- Job: in a mobile robot, hold the adjusting screw that presses a drive wheel's coil spring down from above.
- Datum: the flat face of an upright post, at the level of its two screw holes.
- Post: 20 mm thick, with two 6.6 mm holes 15 mm either side of the spring's axis. M6 × 30 screws come through from behind.
- Spring axis: vertical, 8.5 mm in front of the face. The upper spring seat's top is 16 mm below the datum level.
- Adjusting screw: M6 × 30 cap screw, run down until its head lands. Its tip must then be 22 mm below the datum level.
- Load: 190 N upwards at rest, 280 N with the wheel fully up.
- Room: a tyre turns 23 mm from the post's face; a shelf lies 22 mm above the datum level.
- Quantity: 100 a year, indoors.

The screw's tip and length settle the height: its head must land 8 mm above the datum level. A 16 mm square bar with the post's screws on its middle does that, so two cuts off 6061 bar give the whole form. Three M6 threads are then drilled and tapped in a jig.

The bar stands 16 mm out from the post and leaves 7 mm to the tyre. The cap head ends 8 mm below the shelf.

At 48 mm long, the block has 9 mm of metal between the vertical thread and each cross thread, so they don't meet. The adjusting screw gets the full 16 mm of thread, and each post screw 10 mm.

The spring's 280 N acts 8.5 mm from the face and tries to peel the block off around its top edge. Over the 8 mm from there to the screws, that pulls about 300 N, or 150 N each, which is little for M6.

The model, in CadQuery:

```python
"""Spring block."""

import cadquery as cq

DRIVE_X = 127
ROCKER = 15
BUSH_FLANGE = (24, 1)
POST_FACE = DRIVE_X - BUSH_FLANGE[1]
SPRING_X = DRIVE_X + ROCKER / 2
SPRING_BLOCK = (16, 48, 16)
SPRING_BLOCK_SCREWS = (-15, 15)


block = (
    cq.Workplane("XY")
    .box(*SPRING_BLOCK, centered=(False, True, True))
    .faces(">Z")
    .workplane(origin=(SPRING_X - POST_FACE, 0, 0))
    .hole(6)
    .faces(">X")
    .workplane(origin=(0, 0, 0))
    .pushPoints([(y, 0) for y in SPRING_BLOCK_SCREWS])
    .hole(6)
)

result = block
```
